- Wanted: a support for the last swivel clamp of a Ø32 conduit, on the cast end cap of a robot's elbow.
- Datum: midway between two M4 threads, 24 mm apart fore and aft, in the cap's flat face.
- Clamp centre: 53 mm behind the datum, 87 mm out from the face and 6 mm up. Its seat looks backward, 15° toward the cap.
- The conduit leaves toward the cap, turned 25° upward in the plane of the seat.
- The clamp has two M4 screws, 48 mm apart across the conduit.
- A socket's square flange begins 13 mm above the datum, at the foot.
- Load at the root: about 6.5 Nm, with weight and a 3 g stop.
- 300 a year, in coolant splash.

The socket leaves 13 mm above the datum, so the foot and lower leg are a strip only 22 mm wide, 2 mm clear of it. Further out the leg widens to a 40 × 62 head that holds both clamp screws at their tilt.

It is one piece of 4.76 mm S235, laser-cut, bent up 75° and zinc-plated. The thickness follows from the narrow root: 6,500 / (22 × 4.76² / 6) = 78 MPa, a third of yield. It also gives the clamp's M4 threads enough depth.

The head's middle lies 90 mm along the leg, which puts the clamp 87 mm out. The head is set 6 mm upward, with the clamp.

If the whole load acts sideways, the foot levers on its half width: 6,500 / 11 / 2 = 300 N on each M4 in the cap.

The part in build123d (millimetres):

```python
"""Cap bracket. The origin is the datum; x runs forward, z out from the cap's face, and up is -y."""

import math
from collections import namedtuple
from build123d import *

def facing(normal, x_dir):
    """Planes that look one way, by the point that they pass through."""
    return lambda x=0, y=0, z=0: Plane((x, y, z), x_dir=x_dir, z_dir=normal)


top = facing((0, 0, 1), (1, 0, 0))
near = facing((0, -1, 0), (1, 0, 0))


def polar(radius, degrees):
    return radius * math.cos(math.radians(degrees)), radius * math.sin(math.radians(degrees))


def grid(xs, ys):
    return tuple((x, y) for x in xs for y in ys)


def oblong(width, height, radius, x=0, y=0):
    """The corners (x, y, radius) of a rounded rectangle."""
    return [(x + i * width / 2, y + j * height / 2, radius) for i, j in ((-1, -1), (1, -1), (1, 1), (-1, 1))]


def mirrored(half):
    """An outline that is symmetric about x, from its corners on the -y side."""
    return [*half, *((x, -y, *r) for x, y, *r in reversed(half) if y)]


Screws = namedtuple("Screws", "m length grip points standard", defaults=[((0, 0),), "ISO4762"])
PITCH = {3: 0.5, 4: 0.7, 5: 0.8, 6: 1, 8: 1.25, 10: 1.5}
CLEARANCE = {3: 3.4, 4: 4.5, 5: 5.5, 6: 6.6, 8: 9, 10: 11}
COUNTERBORE = {3: 6.5, 4: 8, 5: 10, 6: 11, 8: 15, 10: 18}
COUNTERSINK = 2.24  # ISO 10642: head to thread
PLATE = 4.76
CENTRE = ((0, 0),)
CLAMP_SCREWS = Screws(4, 16, 11.5, grid((-24, 24), (0,)))
BRACKET_BEND = 5
CAP_BRACKET_SCREWS = Screws(4, 12, PLATE, grid((-12, 12), (0,)))
CAP_BRACKET_HEEL, CAP_BRACKET_CORNER, CAP_BRACKET_WIDTH, CAP_BRACKET_HEAD = 20, 30, 22, (40, 62, 4, 0, 6)
CAP_BRACKET_LEG, CAP_BRACKET_LEAN, CAP_CLAMP_TILT = 90, 15, 25  # to the middle of its head; the conduit leaves toward the cap, tilted upward


def outline(corners):
    """A face in XY from corners (x, y) or (x, y, radius); radii shrink where a side is too short for them."""
    points = [Vector(c[0], c[1]) for c in corners]
    count = len(points)
    sides = [points[(k + 1) % count] - points[k] for k in range(count)]
    ways = [side.normalized() for side in sides]
    halves = [math.acos(max(-1, min(1, ways[k - 1].dot(ways[k])))) / 2 for k in range(count)]
    wanted = [(c[2] if len(c) > 2 else 0) * math.tan(h) for c, h in zip(corners, halves)]
    room = [min(1, side.length / max(wanted[k] + wanted[(k + 1) % count], 1e-9)) for k, side in enumerate(sides)]
    cuts = [wanted[k] * min(room[k - 1], room[k]) for k in range(count)]
    edges = []
    for k, point in enumerate(points):
        start, end = point + ways[k] * cuts[k], points[(k + 1) % count] - ways[k] * cuts[(k + 1) % count]
        if cuts[k] > 1e-6:
            middle = point + (ways[k] - ways[k - 1]).normalized() * cuts[k] * math.tan(halves[k] / 2)
            edges.append(Edge.make_three_point_arc(point - ways[k - 1] * cuts[k], middle, start))
        if (end - start).length > 1e-6:
            edges.append(Edge.make_line(start, end))
    face = Face(Wire(edges))
    return face if face.normal_at().Z > 0 else -face


def revolved(profile, plane=Plane.XY):
    """A solid of revolution about the plane's normal, from corners (radius, height)."""
    return plane.location * Solid.revolve(Plane.XZ * outline(profile), 360, Axis.Z)


def prism(plane, corners, height, mode=Mode.ADD):
    """An outline extruded from the plane, along its normal or, with a negative height, against it."""
    extrude(plane * outline(corners), height, dir=plane.z_dir, mode=mode)


def disc(d, start, end, edge=0):
    return [(0, start), (d / 2, start), (d / 2, end, edge), (0, end)]


def at(plane, point, height=0):
    """The plane, moved to a point on it and along its normal."""
    return Plane(plane.from_local_coords((*point, height)), x_dir=plane.x_dir, z_dir=plane.z_dir)


def sunk(plane, profile, points=CENTRE):
    add([revolved(profile, at(plane, point)) for point in points], mode=Mode.SUBTRACT)


def spoke(plane, degrees, radius):
    """The plane, moved out along a radius, with its x along that radius."""
    return Plane(plane.from_local_coords((*polar(radius, degrees), 0)), x_dir=plane.from_local_coords((*polar(1, degrees), 0)) - plane.origin, z_dir=plane.z_dir)


def drill_point(d):
    return d / 2 / math.tan(math.radians(59))


def tap_drill(m):
    return round(m - PITCH[m] + 0.01, 1)


def thread_depths(screws):
    """Depths of the thread and of the drilled hole under it."""
    thread = math.ceil(screws.length - screws.grip + 1.6 * PITCH[screws.m])
    return thread, thread + round(4 * PITCH[screws.m]) / 2


def tapped(plane, screws, through=0):
    """Threads for the screws: blind, or through a wall of that thickness."""
    r, core = screws.m / 2, tap_drill(screws.m) / 2
    thread, hole = thread_depths(screws)
    blind = [(0, 0), (r, 0), (r, -thread), (core, -thread), (core, -hole), (0, -hole - drill_point(2 * core))]
    sunk(plane, disc(screws.m, 0, -through) if through else blind, screws.points)


def cleared(plane, screws, above=0):
    """Holes for the screws, from the face that their heads bear on; counterbored so far above it."""
    r, seat = CLEARANCE[screws.m] / 2, COUNTERBORE[screws.m] / 2
    if screws.standard == "ISO10642":
        sink = COUNTERSINK * screws.m / 2
        head = [(0, 0), (sink, 0), (r, r - sink)]
    else:
        head = [(0, above), (seat, above), (seat, 0), (r, 0)] if above else [(0, 0), (r, 0)]
    sunk(plane, [*head, (r, -screws.grip), (0, -screws.grip)], screws.points)


def angle_strip(edge, width, heel, corner, leg, lean):
    """A foot that runs from its heel along -x to its corner, and a leg that leans outward from there."""
    tip = Vector(-corner, 0) + Vector(polar(leg, 90 + lean))
    inner_tip = tip + Vector(polar(PLATE, lean))
    inner_corner = PLATE * math.tan(math.radians(90 - lean) / 2) - corner
    prism(near(y=edge), [(heel, 0), (heel, PLATE), (inner_corner, PLATE, BRACKET_BEND), (inner_tip.X, inner_tip.Y), (tip.X, tip.Y), (-corner, 0, BRACKET_BEND + PLATE)], width)


def leg_face(corner, lean):
    """The outer face of such a leg; its y runs out along the leg from the corner."""
    x, z = polar(1, 180 + lean)
    return Plane((-corner, 0, 0), x_dir=(0, -1, 0), z_dir=(x, 0, z))


def cap_bracket_face():
    """On its leg, level with the clamp; x runs down the leg."""
    return spoke(at(leg_face(CAP_BRACKET_CORNER, CAP_BRACKET_LEAN), (0, CAP_BRACKET_LEG)), -90, 0)


def cap_clamp_seat():
    return spoke(at(cap_bracket_face(), CAP_BRACKET_HEAD[3:]), CAP_CLAMP_TILT - 90, 0)


def cap_bracket_head(neck):
    """The head's corners, with a neck that ends so far from its middle."""
    head, (height, _, radius, *_) = oblong(*CAP_BRACKET_HEAD), CAP_BRACKET_HEAD
    return [*head[:2], *mirrored([(height / 2, -CAP_BRACKET_WIDTH / 2, radius), (neck, -CAP_BRACKET_WIDTH / 2, 0)]), *head[2:]]


with BuildPart() as bracket:
    angle_strip(CAP_BRACKET_WIDTH / 2, CAP_BRACKET_WIDTH, CAP_BRACKET_HEEL, CAP_BRACKET_CORNER, CAP_BRACKET_LEG, CAP_BRACKET_LEAN)
    prism(cap_bracket_face(), cap_bracket_head(CAP_BRACKET_LEG / 2), -PLATE)
    cleared(top(z=PLATE), CAP_BRACKET_SCREWS)
    tapped(cap_clamp_seat(), CLAMP_SCREWS, through=PLATE)

result = bracket.part
```
